- Joins a robot's head, 2.5 kg with its sensors, to the column in its body, and sets where the eyes look.
- Origin: the middle of the column's top, 40 × 40, with M5 threads at ±15 both ways.
- The face's middle lies 48 forward and 99 up; the face leans back 24 degrees.
- Head shell: four bosses with M4 inserts end 50 behind the face, at ±101 across and ±40 along it. The shell needs play to settle.
- Two eye cameras: backs also 50 behind the face, at ±60 across; two M3 threads each, at (-17, -17) and (17, 17) from the eye's middle. Their leads leave at the centre.
- A microphone lead runs back from the forehead, on the centre line.
- Worst load: a palm striking the stop button at the back of the head, 100 N level, 154 up.
- 20 a year.

Bosses and cameras end on one plane, so one flat sheet can carry both, and one bend gives the lean. I use 3.04 mm aluminium 5052, laser cut and bent through 114 degrees: 90 for the upright and 24 for the face. Eyes and shell then share a datum, and the lenses stay centred in the face.

The palm load decides the foot. 100 N at 154 mm makes 15.4 N m. Across the screw holes the foot has 65 mm of width, or 65 × 3.04²/6 = 100 mm³, so the stress is about 154 MPa. The sheet yields near 190 MPa; at 2.5 mm the stress would be about 228 MPa, and it would bend for good.

From a foot 76 mm wide the upright spreads to 216 mm to reach the bosses. Their holes are 5.5 mm for M4, so the shell can settle before it is tightened. A 14 mm hole behind each eye passes its lead, and a window 48 × 116 mm in the middle lets the microphone's lead through.

CAD program (build123d, mm):

```python
"""Head frame. The origin lies on the column's top, 26.5 forward of its middle, where the bend begins; forward is -y."""

import functools
import math
from build123d import *

SHEET = 3.04
BEND_R = 4
CLEAR = {2.5: 2.9, 3: 3.4, 4: 4.5, 5: 5.5, 6: 6.6}


def corners(x, y):
    return [(x, y), (-x, y), (-x, -y), (x, -y)]


def moved(points, by):
    return [(x + by[0], y + by[1]) for x, y in points]


WIDE_HOLE = 5.5  # for M4, where a piece is set before it is tightened, or grows with the heat
COLUMN = 40
COLUMN_TOP = 696
COLUMN_HOLES = corners(15, 15)
FACE_TILT, FACE_AT = 24, (0, -48, 795)
FACE = Plane(FACE_AT, (1, 0, 0), (0, -math.cos(math.radians(FACE_TILT)), math.sin(math.radians(FACE_TILT))))
EYES = [(-60, 0), (60, 0)]
EYE_HOLES = [(-17, -17), (17, 17)]
FRAME_DEPTH, FRAME_HOLES, FRAME_FOOT_W = 50, corners(101, 40), 76


def revolved(outline):
    """A solid of revolution about z from (radius, z) corners."""
    with BuildPart() as part:
        with BuildSketch(Plane.XZ):
            Polygon(*outline, align=None)
        revolve(axis=Axis.Z)
    return part.part


@functools.cache
def hole(d, depth, above=0):
    return revolved([(0, above), (0, -depth), (d / 2, -depth), (d / 2, above)])


def upright(angle):
    """The outer face of a bent sheet's upright; its foot lies on z = 0 and runs toward +y from the bend."""
    s, c = math.sin(math.radians(angle)), math.cos(math.radians(angle))
    outer = BEND_R + SHEET
    return Plane((0, -outer * s, outer * (1 - c)), (1, 0, 0), (0, -s, -c))


def bent_sheet(foot, back, width, angle, taps=()):
    with BuildPart() as part:
        extrude(foot, SHEET)
        with BuildSketch(Plane.XZ):
            with Locations((0, SHEET / 2)):
                Rectangle(width, SHEET)
        revolve(axis=Axis((0, 0, BEND_R + SHEET), (-1, 0, 0)), revolution_arc=angle)
        extrude(upright(angle) * back, -SHEET)
        if taps:
            with Locations(upright(angle)), Locations(*taps):
                add(hole(3, SHEET), mode=Mode.SUBTRACT)
    return part.part


def foot_blank(width, length, holes, d=4):
    with BuildSketch() as sketch:
        Rectangle(width, length, align=(Align.CENTER, Align.MIN))
        fillet(sketch.vertices().group_by(Axis.Y)[-1], 5)
        with Locations(*holes):
            Circle(CLEAR[d] / 2, mode=Mode.SUBTRACT)
    return sketch.sketch


def back_blank(half_outline, holes, windows=()):
    with BuildSketch() as sketch:
        Polygon(*half_outline, *((-x, y) for x, y in half_outline[::-1]), align=None)
        fillet(sketch.vertices().filter_by(lambda v: v.Y > 0), 6)
        for d, points in holes:
            with Locations(*points):
                Circle(d / 2, mode=Mode.SUBTRACT)
        for at, size in windows:
            with Locations(at):
                RectangleRounded(*size, 6, mode=Mode.SUBTRACT)
    return sketch.sketch


FRAME_ANGLE = 90 + FACE_TILT
FRAME_RISE = (FACE.offset(-FRAME_DEPTH).origin.Z - COLUMN_TOP - upright(FRAME_ANGLE).origin.Z) / FACE.y_dir.Z
FRAME_Y = (FACE.offset(-FRAME_DEPTH).origin - FACE.y_dir * FRAME_RISE).Y - upright(FRAME_ANGLE).origin.Y
EYE_SCREWS = [point for eye in EYES for point in moved(EYE_HOLES, eye)]


def head_frame_blanks():
    (x, y), up = FRAME_HOLES[0], (0, FRAME_RISE)
    outline = [(FRAME_FOOT_W / 2, 0), (FRAME_FOOT_W / 2, 12), (x + 7, FRAME_RISE - y - 9), (x + 7, FRAME_RISE + y + 9), (24, FRAME_RISE + y + 42)]
    holes = [(WIDE_HOLE, moved(FRAME_HOLES, up)), (CLEAR[3], moved(EYE_SCREWS, up)), (14, moved(EYES, up))]
    foot = foot_blank(FRAME_FOOT_W, COLUMN / 2 + 4 - FRAME_Y, moved(COLUMN_HOLES, (0, -FRAME_Y)), 5)
    return foot, back_blank(outline, holes, [((0, FRAME_RISE + 6), (48, 116))])


result = bent_sheet(*head_frame_blanks(), FRAME_FOOT_W, FRAME_ANGLE)
```
